The wider jaw of a log grapple has 8 mm side plates whose inner faces stand 123 mm from the middle plane. Its running face at the pivot must lie at 108 mm, where a shim ring 35 mm across separates it from the frame. This part fills that difference round the 25 mm pivot pin and is fixed to the side plate. It passes on side thrust and helps the plate to support its end of the pin, which loads it with up to 16 kN when the jaw is blocked. A keeper screw comes through the plate 39 mm from the pin's axis and must stay clear. Outdoor use; 600 pieces a year.

The space calls for a ring 15 mm long. I turn it from S355 tube, so it can be welded to the plate and little metal is cut away.

Its 45 mm outside diameter gives the shim a full seat with 4.5 mm to spare all round, and leaves more than 12 mm for the weld before the keeper screw. The bore is finished to 25 mm together with the plate's hole after welding, so the two act as one support about 22 mm long. At 16 kN the pin then presses with 16,000 / (25 × 22) = 29 MPa, against 80 MPa on the plate alone. The edges are broken by 0.5 mm at both ends, so the ring can go on either way round.

The model, in CadQuery:

```python
"""Tine boss. Fills the room between a side plate (tine) of the wider jaw and the shim on the frame; z = 0 at one end of the ring."""

import cadquery as cq

EDGE = 0.5  # broken edges and lead-ins
PIN_HOLE = 25
OUTER_Y, INNER_Y = 131, 116  # from the middle plane to the outer faces of the wider and the narrower jaw's side plates, all 8 thick
TINE_BOSS_D, TINE_BOSS_L = 45, OUTER_Y - INNER_Y
outside = TINE_BOSS_D
bore = PIN_HOLE
length = TINE_BOSS_L
edge = EDGE

ring = (
    cq.Workplane("XY")
    .circle(outside / 2)
    .circle(bore / 2)
    .extrude(length)
    .edges("%CIRCLE")
    .chamfer(edge)
)

result = ring
```
